Before each flight the operator hangs the aircraft from two cords, one at each wing root, to see whether it balances. This part is the point that a cord ties to.

Put the datum on the axis of a carbon sleeve, 14 mm outside, that crosses the body; y runs aft and z up. The cord must pull at y 10. The wing root's upper skin is at z 19.6 there, and the cord, up to 3 mm thick, has to pass above it. The rim under that skin has a notch from y 4.7 to 15.3. Inboard the part lies against a flat plastic face, from y -15 to 18, square to the sleeve. The sleeve stands 3.5 mm out of that face, and nothing may stand out further, since the wing closes against it.

The aircraft weighs up to 6.6 kg, so 32 N a side. It lives outdoors. Two per aircraft, 4,000 a year.

A flat plate does it all: a ring round the sleeve, an arm up through the notch and an eye on top. I blank it from 1.5 mm stainless 304 strip, which fits the 3.5 mm of depth and won't rust, and tumble it so that the edges don't chafe the cord.

The eye is 4 mm across, centred at y 10 and z 23.7. Its lower edge is 2.1 mm above the skin, so the cord threads freely. The arm is 10 mm wide and has 0.3 mm each side in the notch.

The load is small: 32 N on the 9 mm² beside the eye is about 3.6 MPa. What matters is that the plate doesn't turn, since the cord pulls 10 mm off the sleeve's axis. So the ring has a 14.1 mm hole, leaving a film for glue, and the flat is bonded to the plastic face as well. At least 2.9 mm of steel surrounds the sleeve.

The model, in CadQuery:

```python
"""Balance hook, drawn flat, with the brief's y and z as the sketch's x and y. The sleeve's axis lies at (379, 144), and the plate's middle plane at z = 0."""

import cadquery as cq

LEADING = 309
MAIN_SLEEVE = (14, 12, 260)
MAIN_AT = (LEADING + 70, 144)
BALANCE_Y = LEADING + 80
BALANCE_EYE = (BALANCE_Y, 167.7)
EYE = 4
EYE_WIDE = 10
EYE_THICK = 1.5
HOOK_RING = 3


def plate(thickness, corners, holes=()):
    """corners: u, v, radius; holes: u, v, diameter."""
    sheet = (
        cq.Workplane("XY")
        .polyline([(u, v) for u, v, _ in corners])
        .close()
        .extrude(thickness / 2, both=True)
    )
    for u, v, radius in corners:
        sheet = sheet.edges(cq.selectors.NearestToPointSelector((u, v, 0))).fillet(radius)
    for u, v, diameter in holes:
        sheet = (
            sheet.faces(">Z")
            .workplane(origin=(0, 0, 0))
            .pushPoints([(u, v)])
            .hole(diameter)
        )
    return sheet


def balance_hook_flat():
    """Outline and holes of the balance hook, in y and z."""
    (main_y, main_z), (middle, eye_z), half = MAIN_AT, BALANCE_EYE, EYE_WIDE / 2
    ring = MAIN_SLEEVE[0] / 2 + HOOK_RING
    corners = [
        (main_y - ring, main_z - ring, 9),
        (main_y + ring - 2, main_z - ring, 9),
        (middle + half, main_z + 4, 9),
        (middle + half, eye_z + half, half - 0.1),
        (middle - half, eye_z + half, half - 0.1),
        (middle - half, main_z + ring, 3),
        (main_y - ring, main_z + ring, 9),
    ]
    return corners, [(*MAIN_AT, MAIN_SLEEVE[0] + 0.1), (*BALANCE_EYE, EYE)]


result = plate(EYE_THICK, *balance_hook_flat())
```
